- Centres one end of a wheel's suspension spring in an indoor robot. Each of the two springs needs one at both ends: 1,200 a year.
- Spring: 30 mm outside, 3.2 mm wire, closed ends, 67 mm long as fitted. Its load varies from 16 to 250 N.
- Lower place: a flat pad, 34 × 42 mm, with an M4 thread 8 mm deep at its centre. The pad tilts by 5.7 degrees each way as the wheel moves.
- Upper place: a flat plate with an M4 thread, at the bottom of a 36 mm round well.
- The coils must neither creep off sideways nor grind on the aluminium beneath.
- No lubrication; dust and grit from floors.

The same piece should fit both ends, so the narrower place sets its size: a 32 mm flange lies within the 34 mm pad and leaves 2 mm all round in the 36 mm well.

Acetal slides dry against steel wire and keeps it off the aluminium. The load is mild for it if the spring's closed ends are also ground flat: they then bear on about three quarters of the coil's ring of 270 mm², and 250 N on 200 mm² is 1.25 MPa. Unground, the round wire would touch along a line only and dig in, so the spring must be ordered with ground ends. It is turned from bar, as it is round throughout and the bore comes in the same setting.

The spring is 23.6 mm inside. A 23 mm spigot leaves 0.3 mm at each side, so the coil can tilt with the pad but not wander. It stands 8 mm above the 3 mm flange and so reaches past the first coil. A 1 mm chamfer leads the spring on.

One M4 screw through the 4.5 mm bore holds the seat. Its head rests on the spigot's end, inside the spring, where the coils don't touch it.

CAD program (build123d, mm):

```python
"""Spring seat."""

from build123d import *

CLEAR = {3: 3.4, 4: 4.5, 5: 5.5, 6: 6.6}
SEAT_D = 32
SEAT_T = 3
SPIGOT_D = 23
SPIGOT_H = 11


def turned(*outline):
    """Revolves (radius, z) corners about z, in the part that is being built."""
    revolve(Face(Wire.make_polygon([(r, 0, z) for r, z in dict.fromkeys(outline)])), axis=Axis.Z)


def stepped(start, steps, chamfer=0.5):
    """The outside of a shaft as (radius, z) corners, from its steps (diameter, end), with a lead-in at both ends."""
    ends = [start, *(z for _, z in steps)]
    (r0, z0), *middle, (r1, z1) = [(d / 2, z) for (d, _), span in zip(steps, zip(ends, ends[1:])) for z in span]
    return [(r0 - chamfer, z0), (r0, z0 + chamfer), *middle, (r1, z1 - chamfer), (r1 - chamfer, z1)]


SEAT_OUTSIDE = stepped(0, ((SEAT_D, SEAT_T), (SPIGOT_D, SPIGOT_H)), 1)

with BuildPart() as part:
    turned((CLEAR[4] / 2, 0), *SEAT_OUTSIDE, (CLEAR[4] / 2, SPIGOT_H))

result = part.part
```
